A robot mop has two spinning pads, each with its own gearbox that also raises the pad by 13 mm; we need 200,000 housings a year, one design for both sides. From the motor's face and axis: motor 24.4 mm across with a 6.4 mm nose and two M3 screws 17 mm apart; gears up to 33.3 mm across on 3 mm pins at 20.4 and 40.8 mm; pad axis at 61.2 mm. The gears lie 3 to 19 mm below the face, under a screwed lid.

On the pad axis a slider moves up 13 mm from where it spans 7 mm below the face to 3 mm above it. It is 13.7 mm round with two keys, 2.5 mm wide and 16.7 mm across, and must not turn under 0.6 N m. A spring of 7.6 mm outside, 27 mm long at the slider's lowest point, presses on it. A Hall switch of 6 x 4 mm reads a magnet at the slider's top, and the robot's deck leaves 34 mm above the face. On one side the housing also swings about the motor's axis, in a ring of 28.75 mm bore and 6.8 mm height.

The slider needs a guide where the gears leave no height, so the case has a turret on the pad axis. Its keyed bore runs from 7 mm below the motor's face to 16.5 mm above it, which leaves 0.5 mm beyond the stroke. At 0.6 N m each key carries 600 / (2 × 7.5) = 40 N, little for a glass-filled wall of about 2 mm.

Above the guide the turret narrows to a spring pocket that ends at 30 mm, with a 2 mm roof: 32 mm in all, under the 34 mm available. The step between guide and pocket leaves a flat shoulder over each key, and the Hall switch is glued to one of them, next to the magnet's top position.

A collar of 28.5 mm round the motor, 8 mm high, is the swing's journal. The side that doesn't swing simply doesn't use it, which saves a second tool. The gear tub is 20 mm deep with 2 mm walls, moulded in PA6-GF30 so that gear centres and guide stay in line.

The part in build123d (millimetres):

```python
"""Mop case. The turret guides the lift slider and holds its spring; the collar round the motor is the swing's upper pivot.
The origin is on the motor's axis at its face; x runs to the pad axis, and z points down."""

import math
from build123d import *

def polar(r, degrees, centre=(0, 0)):
    return centre[0] + r * math.cos(math.radians(degrees)), centre[1] + r * math.sin(math.radians(degrees))


WALL = 2.0
DRAFT = 0.6
PLAY = 0.2
LEAD = 0.4  # lead-in chamfers
COVE = WALL / 2
SIDES = (1, -1)  # right, left
SMALL = 2.2
SCREW = 2.9
MOTOR_370 = (24.4, 31, 2, 7, 17, 3)
MOTOR_NOSE = 6.4
MODULE = 0.6
PINION = 14
GEAR = 54
STAGE = MODULE * (PINION + GEAR) / 2
ARM = 3 * STAGE
GEAR_Z = 3.0
GEAR_STEP = 5.5
CASE_DEEP, CASE_R, CASE_NOSE_R = 20.0, 19.5, 14.5
CASE_SCREWS = [(7.5, 15), (51, -17), (7.5, -15), (51, 17)]
PIN_SEAT = 2.97
PIN_Z = (0.9, 5.1)
MOP_SPRING = (0.55, 7.6, 14, 46, 27)  # 4 N on the floor
BARREL_D = 29.0
PAD_THICK = 6.0
MOP_FACE = 52.0
MOP_LIFT, MOP_PRESS, HUB_SINK = 13.0, 3.0, 2.0  # the floor takes up the first 3 mm of the stroke
STEM_D = 6.0
STEM_Z = (-1.0, MOP_FACE + MOP_PRESS - PAD_THICK - WALL + HUB_SINK)
CLUTCH = (STEM_D, 10, 8)
SLIDER_D = 13.6
SLIDER_TOP = STEM_Z[0] - WALL
GUIDE_TOP = SLIDER_TOP - MOP_LIFT - 0.5
ALONG_Y = Plane.XZ  # sketch in x and z, heights along y


def rect(x0, x1, y0, y1, r=0.0):
    with BuildSketch() as s:
        with Locations(((x0 + x1) / 2, (y0 + y1) / 2)):
            RectangleRounded(abs(x1 - x0), abs(y1 - y0), r) if r else Rectangle(abs(x1 - x0), abs(y1 - y0))
    return s.sketch


def centred(wide, high, r=0.0):
    return rect(-wide / 2, wide / 2, -high / 2, high / 2, r)


def disc(d, *places):
    with BuildSketch() as s:
        with Locations(*[tuple(p[:2]) for p in places or [(0, 0)]]):
            Circle(d / 2)
    return s.sketch


def belt(*wheels):
    """The outline of a belt laid round circles (x, y, r), anticlockwise."""
    runs = []
    for a, b in zip(wheels, wheels[1:] + wheels[:1]):
        runs.append(math.degrees(math.atan2(b[1] - a[1], b[0] - a[0]) - math.acos((a[2] - b[2]) / math.dist(a[:2], b[:2]))))
    with BuildSketch() as s:
        with BuildLine():
            for k, (a, b) in enumerate(zip(wheels, wheels[1:] + wheels[:1])):
                CenterArc(a[:2], a[2], runs[k - 1], (runs[k] - runs[k - 1]) % 360)
                Line(polar(a[2], runs[k], a), polar(b[2], runs[k], b))
        make_face()
    return s.sketch


def merged(*shapes, less=(), within=None):
    with BuildSketch() as s:
        for shape in shapes:
            add(shape)
        for shape in less:
            add(shape, mode=Mode.SUBTRACT)
        if within:
            add(within, mode=Mode.INTERSECT)
    return s.sketch


def prism(sketch, start, end, on=Plane.XY, draft=DRAFT, nose=0.0):
    """The sketch extruded from start to end. It has its size at start and narrows by the draft; walls to 3 mm need none. nose: the radius round its end."""
    solids = []
    for face in sketch.faces():
        face = face if face.normal_at().Z > 0 else -face
        way = -1 if on is ALONG_Y else 1
        foot = on.offset(way * start)
        solid = Solid.extrude(face.moved(foot.location), on.z_dir * (way * (end - start)))
        if draft and abs(end - start) > 3.001:
            flanks = [f for f in solid.faces() if abs(f.normal_at().dot(on.z_dir)) < 0.5]
            solid = solid.draft(flanks, Plane(foot.origin, z_dir=on.z_dir * (way * (end - start))), draft)
        if nose:
            solid = solid.fillet(nose, solid.faces().sort_by(Axis(foot.origin, on.z_dir * (way * (end - start))))[-1].edges())
        solids.append(solid)
    return Compound(solids)


def pad(sketch, start, end, on=Plane.XY, draft=DRAFT, nose=0.0):
    add(prism(sketch, start, end, on, draft, nose))


def pocket(sketch, start, end, on=Plane.XY, draft=DRAFT, nose=0.0):
    add(prism(sketch, start, end, on, draft, nose), mode=Mode.SUBTRACT)


def cove(r, *points):
    """Rounds the inside corners that pass these points, as far as each runs on smoothly."""
    boxes = [(edge, edge.bounding_box(optimal=False)) for edge in edges()]
    around = lambda point: [edge for edge, box in boxes if all(low - 2 < c < high + 2 for low, c, high in zip(box.min, point, box.max))]
    fillet([min(around(point), key=lambda edge: edge.distance_to(point)) for point in points], r)


def bore(d, places, start, end, on=Plane.XY):
    """Pin holes and seats, which have no draft."""
    pocket(disc(d, *places), start, end, on, 0)


def seat(d, places, mouth, floor, on=Plane.XY, lead=LEAD):
    """A bore with a lead-in chamfer at its mouth."""
    bore(d, places, mouth, floor, on)
    way = -1 if on is ALONG_Y else 1
    for place in places:
        inward = Plane(on.from_local_coords((*place, way * mouth)), z_dir=on.z_dir * (way * (floor - mouth)))
        add(Solid.make_cone(d / 2 + lead, d / 2 - 0.1, lead + 0.1, inward), mode=Mode.SUBTRACT)


def pilots(places, mouth, floor, screw=SCREW, on=Plane.XY):
    pocket(disc(round(0.8 * screw, 1), *places), mouth, floor, on)


def case_outline(inset=0.0):
    return belt((0, 0, CASE_NOSE_R - inset), (STAGE, 0, CASE_R - inset), (ARM, 0, CASE_R - inset), (STAGE, 0, CASE_R - inset))


def case_plan():
    return merged(case_outline(), disc(5.4, *CASE_SCREWS[::2]))


def motor_seat(size):
    bore(MOTOR_NOSE + 0.1, [(0, 0)], 0, WALL)
    bore(size[5] + 0.2, [(0, s * size[4] / 2) for s in SIDES], 0, WALL)


def case_tub():
    """The tub, with the motor's seat, the screw bosses and the seats of both gear pins."""
    pad(case_plan(), CASE_DEEP, 0)
    pocket(merged(case_outline(WALL), less=[disc(5, *CASE_SCREWS)]), CASE_DEEP, WALL, nose=COVE)
    pilots(CASE_SCREWS, CASE_DEEP, CASE_DEEP - 9.5, SMALL)
    pocket(disc(1.8, *CASE_SCREWS), 0, 9)
    motor_seat(MOTOR_370)
    for k in (0, 1):
        pad(disc(6, ((k + 1) * STAGE, 0)), WALL, GEAR_Z + k * GEAR_STEP - PLAY)
        seat(PIN_SEAT, [((k + 1) * STAGE, 0)], GEAR_Z + k * GEAR_STEP - PLAY, PIN_Z[k], lead=0.3)


def slider_plan(grow, at=(0, 0)):
    """A round with two keys."""
    return merged(disc(SLIDER_D + 2 * grow), centred(2.4 + 2 * grow, SLIDER_D + 3 + 2 * grow)).moved(Pos(*at))


top, mouth = SLIDER_TOP - MOP_SPRING[4], STEM_Z[0] + CLUTCH[2]
with BuildPart() as p:
    case_tub()
    pad(merged(disc(BARREL_D - 0.5), less=[disc(MOTOR_370[0] + 0.2)]), 0, -8)
    pad(slider_plan(2.2, (ARM, 0)), 0, GUIDE_TOP - WALL)
    pad(disc(MOP_SPRING[1] + 4, (ARM, 0)), GUIDE_TOP - WALL, top - WALL)
    pad(slider_plan(2.2, (ARM, 0)), WALL, mouth)
    cove(COVE, *[(ARM + s * (SLIDER_D / 2 + 2.2), 0, z) for s in SIDES for z in (0, WALL)])
    pocket(slider_plan(0.35, (ARM, 0)), mouth, GUIDE_TOP)
    pocket(disc(MOP_SPRING[1] + 0.6, (ARM, 0)), GUIDE_TOP, top)

result = p.part
```
